- Forms the front or rear edge of a level in an open-fronted log store and ties the left and right posts together.
- Datum: the level's top surface and the post's outer face (front or rear).
- Posts are 55 mm square, with inner faces 800 mm apart. Each has two 8.1 mm blind holes, 26 mm deep, 15 mm in from the outer face and 11 and 29 mm below the top. A 6.5 mm through hole lies 40 mm in and 20 mm down.
- Deck boards lie alongside with their tops level; the nearest edge is 67 mm in.
- Load: logs may bridge from front to rear and put 500 N on one rail, evenly spread. Sag at most 4 mm. Someone may also pull it forward with 200 N.
- Room: no lower than 50 mm below the top, to keep the bay beneath clear. The same rail serves all three levels, and at the lowest an apron begins 41 mm below the top. The bearers under the deck boards' ends begin 55 mm in from the outer face.
- Outdoors under a roof. 2,400 a year.

With 500 N over 800 mm, a pine rail 55 mm wide and 40 mm high sags 5 × 500 × 800³ / (384 × 9,000 × 293,000) = 1.3 mm, and the bending stress is 3.4 MPa. The 55 mm width matches the posts, so both faces finish flush.

The weight should not hang on a screw in end grain. Each end therefore has two 8.1 mm sockets, 26 mm deep, for glued 8 × 50 oak dowels, which carry 125 N each. Beside them a 4 mm pilot takes a 6 mm screw that comes through the post and draws the joint shut while the glue sets. Dowels and screw lie 25 mm apart across the width, so their holes stay clear of each other.

The section is constant. The rail is sawn to a stop, bored at both ends in a jig and painted, with its long edges eased to 2 mm.

The model, in CadQuery:

```python
"""Shelf rail, about its own centre: the level's top is at z = 20 and the post's outer face at y = -27.5."""

import cadquery as cq

WIDTH = 910
POST = 55
RAIL_H = 40
EASE = 2  # radius on the long edges of planed stock
PLAY = 1
JOINT, RAIL_DOWEL_Z = 12.5, (-9, 9)  # a screw to one side of a rail's centre, two dowels to the other
OPENING = WIDTH - 2 * POST
FRAME_SCREW = (6, 120)
RAIL_DOWEL, GLUE = (8, 50), 0.1  # set in waterproof glue
PILOT = {4: 2.8, 4.8: 3.3, 5: 3.5, 6: 4}


def pilot(screw, grip):
    """Pilot hole for a screw that has passed through `grip` of other pieces; past 12 drill diameters the screw cuts its own way."""
    d = PILOT[screw[0]]
    return d, min(screw[1] - grip + PLAY, 12 * d)


def socket(dowel):
    return dowel[0] + GLUE, dowel[1] / 2 + PLAY


socket_d, socket_depth = socket(RAIL_DOWEL)
pilot_d, pilot_depth = pilot(FRAME_SCREW, POST)
size = (OPENING, POST, RAIL_H)

holes = (
    cq.Workplane("YZ", origin=(-OPENING / 2, 0, 0))
    .pushPoints([(-JOINT, z) for z in RAIL_DOWEL_Z])
    .circle(socket_d / 2)
    .extrude(socket_depth)
    .pushPoints([(JOINT, 0)])
    .circle(pilot_d / 2)
    .extrude(pilot_depth)
)

piece = cq.Workplane("XY").box(*size).edges("|X").fillet(EASE)

result = piece.cut(holes).cut(holes.mirror("YZ"))
```
